Hard stop for the elbow of a palletizing robot.

- It stands on a flat machined seat, Ø56, on the link arm. The seat has an M16 thread at its centre, and heights count from its face.
- It carries a polyurethane ring: Ø50 outside, Ø29 bore, 36 mm long.
- A cast lug on the moving forearm strikes the ring from either side, at about 30 mm height, 221 mm from the elbow axis. With the arm stretched, the lug's face stands aslant to the swing, and its force passes the axis at only 142 mm.
- Worst load: the drive stalls at its peak of 12.25 kNm, so 12.25 kNm / 142 mm = 86 kN sideways.
- Contact is rare and normally slow. The ring must stay on after a hit and be replaceable.
- Indoors, painted surroundings.
- Yearly need: 150.

Eighty-six kilonewtons across a short post calls for a strong steel, so it is turned from 42CrMo4. One central M20 screw, 12.9 and 80 mm long, holds it down through a 22 mm bore.

The foot is Ø42 and tapers to Ø40 at 12 mm height, where a shoulder backs the ring. The ring sits in a groove, Ø36 and 36 mm long. Bored to Ø35, it grips the neck, and a lip of Ø39 at the top keeps it on. It can still be stretched over the lip. The post is 50 mm high.

The neck is weakest at the shoulder: 86 kN × 18 mm / 3,940 mm³ = about 390 MPa. The screw's 187 kN adds some 290 MPa on the pressed side, which makes 680 MPa. Quenched and tempered bar of this size yields at about 650 MPa, which is too little. So the post is quenched and tempered after rough turning and drilling, when its wall is thin enough to reach a yield of 900 MPa. A Ø30 neck, to suit a ring of Ø29 bore, would see 920 MPa even with an M16 screw, and bend for good.

The joint is the weaker point. The screw clamps with about 187 kN, and friction then holds some 28 kN. Under the full load the post shifts 1 mm until the screw bears. The load also tries to tip it, with 86 kN × 30 mm = 2.6 kNm. The clamped foot resists 187 kN × 21 mm = 3.9 kNm at most; with an M16 screw and its 120 kN it would be 2.5 kNm, and the post would tip. The shift needs a test, and post and screw are changed after a hard hit.

Two neighbours have to follow, and the post can't be fitted without them. The link arm's designer is asked for an M20 thread in the seat instead of M16, 34 mm deep, so that the screw has 30 mm of iron to hold in. The boss under the seat must then be 50 mm deep instead of 35 mm, or the drill breaks out. The ring's designer is asked for a bore of Ø35 instead of Ø29, which leaves the ring a wall of 7.5 mm.

The part in CadQuery (millimetres):

```python
"""A3 stop post."""

import cadquery as cq

BUFFER_LONG, BUFFER_LIP = 36, 2  # A3: quenched and tempered after rough turning, to a yield of 900 MPa
LONG, FOOT, COLLAR, SHOULDER, NECK = 50, 42, 9, 40, 36
CLEAR = 22

seat = LONG - BUFFER_LONG - BUFFER_LIP
lip = NECK / 2 + 1.5

# A tapered post; the buffer sits in a groove behind a lip.
outside = [
    (FOOT / 2 - 0.5, 0),
    (FOOT / 2, 0.5),
    (FOOT / 2, COLLAR - 0.5),
    (SHOULDER / 2, seat),
    (NECK / 2, seat),
    (NECK / 2, seat + BUFFER_LONG),
    (lip, seat + BUFFER_LONG),
    (lip, LONG - 1.2),
    (lip - 1.2, LONG),
]
inside = [(CLEAR / 2, LONG), (CLEAR / 2, 0)]

result = (
    cq.Workplane("XZ")
    .polyline(outside + inside)
    .close()
    .revolve(360, (0, 0, 0), (0, 1, 0))
)
```
